- Keeps supply air apart from exhaust air where both pass between an air motor's rear plate and its cap.
- Datum: the motor's axis. Angles run anticlockwise from the right, seen from behind.
- It lies in a recess in the cap, 0.8 mm deep and 14.6 mm high, centred 0.8 mm above the axis. The recess is open left and right to the 19 mm housing bore. An 8.8 mm round boss stands in its middle.
- The plate has 3 mm ports at 7 mm radius: supply at 215 degrees, exhaust at -35, 0 and 35 degrees. Its 9 mm bearing pocket, 9.3 mm across at the broken edge of its mouth, must be sealed from them.
- The cap has 3 mm wide arc slots at the same radius: supply from 125 to 215 degrees, exhaust from -35 to 55 degrees. At their upper ends the drillings to the pipes open into the recess too: supply 3.5 mm wide at 125 degrees and 6.9 mm radius, exhaust 4 mm wide at 55 degrees and 6.65 mm radius.
- 5 bar on the supply side, near atmospheric on the other. Oiled air.
- Cap and plate meet metal on metal beside the recess.
- Fitted by hand, 1,500 a year, no money for tooling.

Since metal stops the cap, the recess sets the squeeze. Sheet 1 mm thick in a 0.8 mm recess is pressed by 20%, however hard the cap is tightened. Nitrile stands up to the oil in the air. The outline is cut from sheet on a programmed machine, so no die is needed.

The shape is a 19 mm disc cut down to a band 14.4 mm high, with a 9 mm hole for the boss. That leaves 0.1 mm to the recess and the boss, and the round ends reach the housing bore.

The plate has four ports, but I cut six holes, the same on the left as on the right. The gasket then fits with either face up, and the fitter cannot block a port. The two spare holes lie over the supply slot and end against the plate.

The webs are 1 mm wide towards the boss and the housing, and 0.9 mm at the narrowest, below the lowest holes. Between the supply and exhaust sides the rubber is 3.5 mm high above the boss and 1.9 mm below it.

To seal the bearing pocket from the exhaust, the gasket needs a smaller exhaust drilling in the cap. At 4 mm wide and 6.65 mm radius, the drilling reaches in to 4.65 mm from the axis, just where the pocket's mouth begins, so no pressed rubber is left between them. No outline of the gasket can mend that, so I ask the cap's designer for 3.5 mm at 6.9 mm radius, the same as the supply drilling. It reaches in only to 6.9 - 1.75 = 5.15 mm, which leaves 0.5 mm of pressed rubber, but it narrows the exhaust there from 12.6 to 9.6 mm². The gasket is the same for either drilling.

The part in CadQuery (millimetres):

```python
"""Port gasket."""

from math import cos, radians, sin
import cadquery as cq

STACK_D = 19
PORT_D = 3
PORT_R = 7
EXHAUST_ANGLES = (-35, 0, 35)
GASKET_T = 1
GASKET_BORE = 9
GASKET_W = 14.4
GASKET_Y = 0.8


def polar(r, angle):
    return r * cos(radians(angle)), r * sin(radians(angle))


GASKET_HOLES = [polar(PORT_R, angle) for a in EXHAUST_ANGLES for angle in (a, 180 - a)]  # it fits either face up

gasket = (
    cq.Workplane("XY")
    .circle(STACK_D / 2)
    .circle(GASKET_BORE / 2)
    .pushPoints(GASKET_HOLES)
    .circle(PORT_D / 2)
    .extrude(GASKET_T)
    .intersect(
        cq.Workplane("XY")
        .center(0, GASKET_Y)
        .rect(2 * STACK_D, GASKET_W)
        .extrude(GASKET_T)
    )
)

result = gasket
```
